A tilting camera mount has an upright side rail on each side. Struts from the camera end on a cross bar, which slides along the rails and is clamped to them to fix the angle.

Datum: the camera's pivot, x aft, z up.
- M3 screws hold the rail to bracket lugs at (0, 0) and (-62.5, 0). The brackets' feet lie 4.5 mm below the pivot.
- The bar's tongue, 6 mm long in x and 5 mm high, travels at z = 1.5 from x = -40.2 at level to x = -54.8 at 25 degrees. It must not turn, and the rail stops it at 25 degrees.
- There is 5 mm between the bar's shoulder and the strut; a 2 mm spacer fills part of that.
- Clamping squeezes the rail with 1 kN; it must then resist 300 N along x.

80 a year, used outdoors.

The rail is a flat link with a slot, so it is routed from 3 mm phenolic laminate, the thickness that the clamped stack leaves.

The slot is 5.2 mm high, 0.2 mm more than the tongue, so the bar slides but cannot turn. Its front end meets the tongue at 25 degrees. At the rear it runs 0.5 mm past the level position, so the slot does not stop the camera before level. The corners have a 1.6 mm radius, which a 3 mm cutter can follow.

The rail stands from 4.5 mm below the pivot to 6.5 mm above it. That leaves 3.4 mm of laminate under the slot and 2.4 mm over it: 300 N on 17.4 mm² is 17 MPa. The top edge rises to a rounded hump at the pivot.

The model, in FreeCAD:

```python
"""Rail. Lies flat; the origin is the pivot, and x runs aft."""

import math
import FreeCAD as App
import Part
from FreeCAD import Vector

M3_CLEAR = 3.2
FOOT_H, LOWER_T, POST_H, UPPER_T = 4, 4, 35, 3
FLOOR_Z = FOOT_H + LOWER_T
ROOF_Z = FLOOR_Z + POST_H
DECK_Z = ROOF_Z + UPPER_T
FRONT_DAMPER_Y = -115
PIVOT_Y = -44
PIVOT_Z = 55
BUSH_T = 2.5
BRACKET_Z = DECK_Z + BUSH_T
BRACKET_T = 2
LUG_Y = 8.5
LUG_R = 4.5
LUG_Z = PIVOT_Z - BRACKET_Z
RAIL_T = 3
RAIL_FRONT = FRONT_DAMPER_Y + LUG_Y - PIVOT_Y
RAIL_LOW, RAIL_HIGH, RAIL_HUMP, RAIL_TAIL = BRACKET_T - LUG_Z, 6.5, 13, 11
SLOT_Z = 1.5
CROSS_W = 6
TONGUE_H = 5
TONGUE_R = 1.6
SLOT_PLAY = 0.2
TILT_MAX = 25
PIN_Y, PIN_Z = -80, 5  # the strut's pin, from the pivot
STRUT_L = 40
SLOT_OVERRUN = 0.5


def polar(radius, angle):
    return radius * math.cos(math.radians(angle)), radius * math.sin(math.radians(angle))


def strut_ends(tilt):
    """Y and z of the strut's pin, and y of its clamp screw, from the pivot; y here runs aft, as the rail's x does, and z is up."""
    y, z = polar(math.hypot(PIN_Y, PIN_Z), math.degrees(math.atan2(PIN_Z, PIN_Y)) - tilt)
    return y, z, y + math.sqrt(STRUT_L**2 - (z - SLOT_Z) ** 2)


def upright_edges(shape):
    return [e for e in shape.Edges if abs(e.CenterOfMass.z - RAIL_T / 2) < 1e-6]


front, ends = RAIL_FRONT - LUG_R, (strut_ends(TILT_MAX)[2], strut_ends(0)[2] + SLOT_OVERRUN)
points = [(front, RAIL_LOW), (RAIL_TAIL, RAIL_LOW), (RAIL_TAIL, RAIL_HIGH), (0, RAIL_HUMP), (-RAIL_TAIL, RAIL_HIGH), (front, RAIL_HIGH)]
outline = Part.makePolygon([Vector(x, y, 0) for x, y in points + points[:1]])
rail = Part.Face(outline).extrude(Vector(0, 0, RAIL_T))
rail = rail.makeFillet(1.5, [e for e in upright_edges(rail) if abs(e.CenterOfMass.y - RAIL_LOW) < 1e-6])
rail = rail.makeFillet(5, [e for e in upright_edges(rail) if e.CenterOfMass.y > 0])

holes = [Part.makeCylinder(M3_CLEAR / 2, RAIL_T, Vector(x, 0, 0)) for x in (0, RAIL_FRONT)]

# its front end stops the full tilt
slot_l, slot_h = ends[1] - ends[0] + CROSS_W, TONGUE_H + SLOT_PLAY
slot = Part.makeBox(slot_l, slot_h, RAIL_T, Vector(sum(ends) / 2 - slot_l / 2, SLOT_Z - slot_h / 2, 0))
slot = slot.makeFillet(TONGUE_R, upright_edges(slot))

result = rail.cut(holes + [slot])
Part.show(result)
```
